A formed ABS cover of about half a kilogram closes the front of a medical console. Two of these blocks tie it to the steel frame.

- The frame's top plate is level, at z = 0. Its edge ends 7 mm short of the cover.
- An M5 thread in the plate lies 23 mm in from the cover's inner face, taken at z = 9. A cap screw M5 x 16 goes in from above.
- The cover's inner face leans outward by 0.056 mm for each millimetre of height.
- The block stays on the cover when that comes off.
- The seams round the cover must be adjustable by half a millimetre.
- Indoor use, no load but the cover and knocks from knees.
- 100 a year.

The block stays on an ABS cover, so it is made of ABS and bonded. With one odd angle and 100 pieces a year, it is printed, and printed solid, since a screw clamps it.

It is an L. The upright, 18 high and 36 wide, gives the adhesive about 650 mm². Its face leans with the cover, 1 mm over its height, so the glue line is even instead of a wedge.

The foot is 34 mm long and 8 thick. It reaches past the plate's edge to the screw and 11 mm beyond. The upright is 12 mm deep, which leaves nearly 7 mm between it and the screw's head for a driver. A 2 mm radius eases the inner corner.

The hole is 6.5 mm for an M5 screw: 0.75 mm of shift each way, sideways and in and out, to set the seams at the cover's sides.

The hole can't set the seams above and below the cover: with the foot straight on the plate, the half millimetre would be missed there in full. So both blocks are bonded to the cover with their feet 0.5 mm over the plate, and a 0.5 mm steel shim goes under each foot. Without the shim the cover sinks by 0.5 mm, and with a second one it rises by as much. The shims are 25 x 36 mm, nearly all of the foot that lies over the plate, so they don't dent the ABS. A 6 mm slot lets them slip in round the loosened screw.

The screw's head, 8.5 mm across, laps the hole by only 1 mm all round, and by 0.25 mm on one side at full shift. Even 1 N m, about 1 kN, would put 42 MPa on those 24 mm², which is about where ABS yields. So a steel washer 5.3 x 15 x 1.2 goes under the head; it brings that down to 7 MPa, and at full shift it still clears the inner corner's radius by 0.6 mm. With two shims the screw still has 5.8 mm of thread in the plate.

The part in CadQuery (millimetres):

```python
"""Console front block."""

import math
import cadquery as cq


def sin(degrees):
    return math.sin(math.radians(degrees))


TOP_Z = 640
TOP_T = 10
PLATE_Z = TOP_Z + TOP_T
BLOCK_LONG = 34
BLOCK_WIDE = 36
BLOCK_HIGH = 18
BLOCK_SCREW = 23


def between(rows, z, column):
    """A column of the rows at the height z, on straight lines."""
    low, high = next((a, b) for a, b in zip(rows, rows[1:]) if z <= b[0])
    return low[column] + (high[column] - low[column]) * (z - low[0]) / (high[0] - low[0])


rows = [(z, -304, 258 - 27 * sin(min(max(z - 300, 0) / 260, 1) * 90) ** 2 + 12 * sin(min(max(z - 560, 0) / 290, 1) * 90) ** 2) for z in range(150, 851, 35)]  # dished front


def lean_of(rows, column):
    return (between(rows, PLATE_Z + BLOCK_HIGH, column) - between(rows, PLATE_Z, column)) / BLOCK_HIGH


lean = -lean_of(rows, 2)

# Bonded with its foot 0.5 over the plate, for a shim
block = (
    cq.Workplane("XZ", origin=(0, BLOCK_WIDE / 2, 0))
    .polyline([
        (-lean * BLOCK_HIGH / 2, 0),
        (BLOCK_LONG, 0),
        (BLOCK_LONG, 8),
        (12, 8),
        (12, BLOCK_HIGH),
        (lean * BLOCK_HIGH / 2, BLOCK_HIGH),
    ])
    .close()
    .extrude(BLOCK_WIDE)
    .edges(cq.selectors.NearestToPointSelector((12, 0, 8)))
    .fillet(2)
    .edges(cq.selectors.NearestToPointSelector((BLOCK_LONG, 0, 8)))
    .chamfer(1)
    .edges(cq.selectors.NearestToPointSelector((12, 0, BLOCK_HIGH)))
    .chamfer(1)
)
block = (
    block.copyWorkplane(cq.Workplane("XY", origin=(0, 0, 8)))
    .pushPoints([(BLOCK_SCREW, 0)])
    .hole(6.5)  # the screw takes a washer 5.3 x 15 x 1.2
)

result = block
```
